A worn, battery-powered forearm needs a removable cover over its battery bay. The cover also carries the power button and charging socket. Datum: middle of the flat seat; y runs toward the hand, heights outward.

- Opening 38.6 × 66.6 mm, corner radius 6.3; the window in the seat is 32 × 44.
- M3 inserts in the seat at y = ±28.5, on the centreline.
- The outside continues each wearer's scanned forearm: about 10 mm above the seat in the middle, 3 to 8 along the long edges.
- Button: 16 mm thread at y = +9, nut 18 across flats. Socket: 8 mm thread with two flats at y = −11, nut 10 across flats. Both stay below the skin; they stand up to 2.8 mm above their panel.
- Two fuses, 6.5 × 11 × 3 mm, ride inside beside the socket.
- Foam seal round the window, 49.6 mm long and 1.5 thick, to be squeezed by a third.
- Rain, sweat, knocks.
- 200 a year.

Every cover has a different outside, so it is printed in PA12 powder; a mould would serve one wearer. It can be painted together with the forearm.

The outline is 38 × 66 mm, which leaves 0.3 mm all round. Button and socket sit on a 2 mm panel whose face is 6 mm above the seat, about 4 mm under the skin, in conical recesses. The button's is 19 mm wide at its bottom, so a fingertip can enter. Behind the panel a 26 × 44 mm pocket, 4 mm deep, takes the nuts and fuses. A box spanner for the 18 mm nut, about 25 mm across, needs 12.5 mm from the button's axis to the pocket's end. A pocket 40 mm long would leave only 11; this one is as long as the window, which gives 13 mm and still backs the whole seal. The socket's hole has two flats, so the socket can't turn as its nut is tightened.

A 1 mm step over 50 mm of the underside squeezes the 1.5 mm seal by a third. The screws lie beyond the seal's ends, so their holes don't leak into the bay. Their heads bear 4.5 mm above the seat, sunk in 6.5 mm bores.

The part in build123d (millimetres):

```python
"""Hatch, placed as in the arm: the middle of its seat lies at (3, 20, 163), z runs toward the hand and y outward."""

import math
from bisect import bisect
from build123d import *

SHELL_END = 222
SHELL_ROWS = [(0, -31, 43, -34, 34), (20, -33, 44.5, -35, 35), (41, -35, 47.5, -36, 36.5), (66, -35.5, 49, -36.5, 37), (91, -34, 48, -35.5, 36),
              (114, -32, 46, -34, 34), (136, -29.5, 41, -31.5, 32), (156, -29, 38, -30, 30.5), (176, -29.5, 35.5, -29, 29.5),
              (191, -29.5, 34, -28.5, 29), (202, -28.5, 33, -28.5, 28.5), (215, -31.5, 32.5, -28.5, 28.5), (SHELL_END, -31, 31, -28, 28)]
BULGE_AT = (-37, 64)  # degrees and z of a bulge on the forearm, which ends short of the hatch
BULGE_HALF_ANGLE, BULGE_BELOW, BULGE_ABOVE, BULGE_HIGH = 55, 26, 58, 7.5
HATCH_X, HATCH_Z, HATCH_SEAT_Y = 3, 163, 20
HATCH_WIDE = 38
HATCH_LONG = 66
WINDOW_WIDE, WINDOW_LONG = 32, 44
HATCH_SCREW_SPAN, HATCH_SCREW_Y = 57, 24.5
GASKET_LONG = 50
GASKET_ROOM = 1
PANEL_Y, PANEL_THICK = 26, 2
BUTTON_Z, BUTTON_D, BUTTON_HOLE, CHARGE_Z, CHARGE_HOLE, CHARGE_FLATS = 172, 16, 16.3, 152, 8.3, 7.6
M3_HOLE = 3.4


def palm_face(x, y, z):
    """A frame whose z looks out of the palm side; its y runs toward the elbow."""
    return Location((x, y, z), (-90, 0, 0))


UP, DOWN = (Align.CENTER, Align.CENTER, Align.MIN), (Align.CENTER, Align.CENTER, Align.MAX)
HATCH_SCREWS_Z = [HATCH_Z - HATCH_SCREW_SPAN / 2, HATCH_Z + HATCH_SCREW_SPAN / 2]


def sink(diameter, depth):
    """A hole from each of the current places, down its z axis."""
    Cylinder(diameter / 2, depth, align=DOWN, mode=Mode.SUBTRACT)


def between(rows, at):
    """The row at that place, on smooth curves through the given rows; their first figure is the place."""
    k = min(max(bisect([row[0] for row in rows], at), 1), len(rows) - 1)
    before, a, b, after = rows[max(k - 2, 0)], rows[k - 1], rows[k], rows[min(k + 1, len(rows) - 1)]
    step = b[0] - a[0]
    t = (at - a[0]) / step
    return [(1 + 2 * t) * (1 - t) ** 2 * a[i] + t * t * (3 - 2 * t) * b[i]
            + step * t * (1 - t) * ((1 - t) * (b[i] - before[i]) / (b[0] - before[0]) - t * (after[i] - a[i]) / (after[0] - a[0])) for i in range(1, len(a))]


def limb_point(rows, angle, z, depth=0.0):
    """A point so deep under the surface that the rows give."""
    left, right, back, palm = between(rows, z)
    if rows is SHELL_ROWS:
        aside = ((angle - BULGE_AT[0] + 180) % 360 - 180) / BULGE_HALF_ANGLE
        out = math.hypot(aside, (z - BULGE_AT[1]) / (BULGE_ABOVE if z > BULGE_AT[1] else BULGE_BELOW))
        depth -= BULGE_HIGH * max(1 - out ** 3, 0) ** 2
    c, s = math.cos(math.radians(angle)), math.sin(math.radians(angle))
    return Vector((left + right) / 2 + ((right - left) / 2 - depth) * c, (back + palm) / 2 + ((palm - back) / 2 - depth) * s, z)


def limb_body(rows, depth, low, high, step=5, spokes=40):
    """What lies under that surface from z = low to high."""
    count = round((high - low) / step)
    hoops = [[limb_point(rows, 90 + 360 * k / spokes, low + (high - low) * j / count, depth) for k in range(spokes)] for j in range(count + 1)]
    return Solid.make_loft([Wire([Edge.make_spline(hoop, periodic=True, parameters=list(range(spokes + 1)))]) for hoop in hoops])


def hatch_outline(grow):
    with BuildSketch(Plane(palm_face(HATCH_X, HATCH_SEAT_Y, HATCH_Z)), mode=Mode.PRIVATE) as outline:
        RectangleRounded(HATCH_WIDE + 2 * grow, HATCH_LONG + 2 * grow, 6 + grow)
    return outline.sketch


with BuildPart() as hatch:
    add(limb_body(SHELL_ROWS, 0, HATCH_Z - HATCH_LONG / 2 - 5, HATCH_Z + HATCH_LONG / 2 + 5))
    extrude(hatch_outline(0), 20, mode=Mode.INTERSECT)
    with BuildSketch(Plane(palm_face(HATCH_X, HATCH_SEAT_Y, HATCH_Z))):
        RectangleRounded(WINDOW_WIDE - 6, WINDOW_LONG, 4)  # long enough for a box spanner on the button's nut
    extrude(amount=PANEL_Y - PANEL_THICK - HATCH_SEAT_Y, mode=Mode.SUBTRACT)
    with Locations(palm_face(HATCH_X, HATCH_SEAT_Y, HATCH_Z)):
        Box(HATCH_WIDE, GASKET_LONG, GASKET_ROOM, align=UP, mode=Mode.SUBTRACT)
    with Locations(palm_face(HATCH_X, PANEL_Y, BUTTON_Z)):
        Cone(BUTTON_D / 2 + 1.5, BUTTON_D / 2 + 3.5, 7, align=UP, mode=Mode.SUBTRACT)
        sink(BUTTON_HOLE, PANEL_THICK)
    with Locations(palm_face(HATCH_X, PANEL_Y, CHARGE_Z)):
        Cone(6, 7.5, 7, align=UP, mode=Mode.SUBTRACT)
    with BuildSketch(Plane(palm_face(HATCH_X, PANEL_Y, CHARGE_Z))):
        Circle(CHARGE_HOLE / 2)
        Rectangle(CHARGE_HOLE, CHARGE_FLATS, mode=Mode.INTERSECT)
    extrude(amount=-PANEL_THICK, mode=Mode.SUBTRACT)
    with Locations(*[palm_face(HATCH_X, HATCH_SCREW_Y, z) for z in HATCH_SCREWS_Z]):
        Cylinder(3.25, 10, align=UP, mode=Mode.SUBTRACT)
        sink(M3_HOLE, HATCH_SCREW_Y - HATCH_SEAT_Y)

result = hatch.part
```
